This part carries the gear motor inside the oil-filled wheel hub of an underwater rover. It sits between two 94 mm flanges: a bearing housing with a 68 mm bore and six M5 threads on an 85 mm circle, 40° apart, and the motor's tube, whose 68 mm bore is 7.5 mm deep. The gearhead is 62 mm across, with a pilot of 40 x 5 mm and four M5 threads, 10 mm deep, on a 52 mm circle. Its shaft passes through towards a wheel shaft that turns 8 mm inside the bearing housing's face.

Peak torque is 75 N m. Seawater stands outside and must stay out, against oil held half a bar higher, while the oil has to pass freely from one side of the part to the other. Build eight a year.

One turned disc of anodised 6061 can centre, seal and hold the motor. A 4 mm rim lies between the two flanges, with 5.5 mm holes for the screws that clamp all three. On each side a 67.9 mm spigot, 7 mm high, enters the neighbour's bore and carries an O-ring, so both joints are sealed and centred at once.

The gearhead's pilot sits in a 40.04 mm bore. Its four screws enter from the shaft side, in a recess 6 mm deep; their 5 mm heads end 2 mm short of the turning shaft. That leaves a 12 mm floor, and M5 x 20 screws reach 8 mm into the gearhead. At peak torque each holds 75 / (4 x 0.026) = 720 N.

Two 4 mm holes let the oil through. They come out under the gearhead's face, which would shut them, so a groove 1 mm deep leads each one outward past its edge.

The part in build123d (millimetres):

```python
"""Wheel motor plate."""

import math
from collections import namedtuple
from build123d import *

FLANGE_D = 94
FLANGE_PCD = 85
FLANGE_SCREWS = 6
FLANGE_STEP = 40  # degrees; the screws centre on +Y, which points down in the rover: the wheel's load opens the joint there, and the rover's leg, above the hub, would bar a driver
BEARING_OD = 68
PLATE_T, PLATE_SPIGOT, PLATE_SINK, HEAD_ROOM = 4, 7, 6, 9.5
PLATE_OIL_PCD, OIL_WAY, OIL_GROOVE = 56, 4, 1  # a groove leads each oil way out from under the gearhead
MOTOR_FACE = PLATE_T + PLATE_SPIGOT
Gearhead = namedtuple("Gearhead", "d long pilot pilot_long pcd shaft neck shoulder reach key")
WHEEL_GEAR = Gearhead(d=62, long=88, pilot=40, pilot_long=5, pcd=52, shaft=14, neck=17, shoulder=9, reach=39, key=(28, 5, 5, 3, 2.3))
GROOVE = {2: (2.65, 1.65), 3: (3.6, 2.45)}  # O-ring cord: groove width, gland depth
CLEARANCE = {3: 3.2, 4: 4.5, 5: 5.5, 6: 6.6, 8: 9, 10: 11, 12: 13}


def broken(outline):
    """The corners of an outline; a third number on a point chamfers that corner."""
    corners = []
    for before, point, after in zip(outline[-1:] + outline[:-1], outline, outline[1:] + outline[:1]):
        for other in (before, after) if len(point) > 2 else ():
            share = point[2] / math.dist(point[:2], other[:2])
            corners.append((point[0] + (other[0] - point[0]) * share, point[1] + (other[1] - point[1]) * share))
        corners += [point] * (len(point) == 2)
    return corners


def half_section(outline):
    """The sketch of a turned piece, from its (radius, z) outline."""
    with BuildSketch(Plane.XZ, mode=Mode.PRIVATE) as section:
        Polygon(*broken(outline), align=None)
    return section.sketch


def circle_of(pcd, count, start=0):
    return [(pcd / 2 * math.cos(a), pcd / 2 * math.sin(a)) for a in (math.radians(start + 360 * k / count) for k in range(count))]


def groove(radius, root, middle, cord, way=1):
    half = way * GROOVE[cord][0] / 2
    return [(radius, middle - half), (root, middle - half), (root, middle + half), (radius, middle + half)]


FLANGE_HOLES = circle_of(FLANGE_PCD, 360 // FLANGE_STEP, 90 - FLANGE_STEP * (FLANGE_SCREWS - 1) / 2)[:FLANGE_SCREWS]
OIL_HOLES = circle_of(PLATE_OIL_PCD, 2)
PLATE_RINGS, PLATE_FLOOR = (-PLATE_SPIGOT / 2, PLATE_T + PLATE_SPIGOT / 2), PLATE_SINK - PLATE_SPIGOT


def motor_holes(gear):
    return circle_of(gear.pcd, 4, 45)


def motor_plate_outline(gear):
    r, root, pilot, recess = BEARING_OD / 2 - 0.05, BEARING_OD / 2 - GROOVE[2][1], gear.pilot / 2 + 0.02, (gear.pcd + HEAD_ROOM) / 2
    return [(pilot, PLATE_FLOOR), (recess, PLATE_FLOOR), (recess, -PLATE_SPIGOT, 0.3), (r, -PLATE_SPIGOT, 0.6), *groove(r, root, PLATE_RINGS[0], 2), (r, 0), (FLANGE_D / 2, 0, 0.5),
            (FLANGE_D / 2, PLATE_T, 0.5), (r, PLATE_T), *groove(r, root, PLATE_RINGS[1], 2), (r, MOTOR_FACE, 0.6), (pilot, MOTOR_FACE, 0.5)]


gear = WHEEL_GEAR

with BuildPart() as plate:
    revolve(half_section(motor_plate_outline(gear)), Axis.Z)
    with Locations(*FLANGE_HOLES, *motor_holes(gear)):
        Hole(CLEARANCE[5] / 2)
    with Locations(*OIL_HOLES):
        Hole(OIL_WAY / 2)
    with PolarLocations(PLATE_OIL_PCD / 2, len(OIL_HOLES)), Locations((0, 0, MOTOR_FACE)):
        Box(3 * OIL_WAY, OIL_WAY, OIL_GROOVE, align=(Align.MIN, Align.CENTER, Align.MAX), mode=Mode.SUBTRACT)

result = plate.part
```
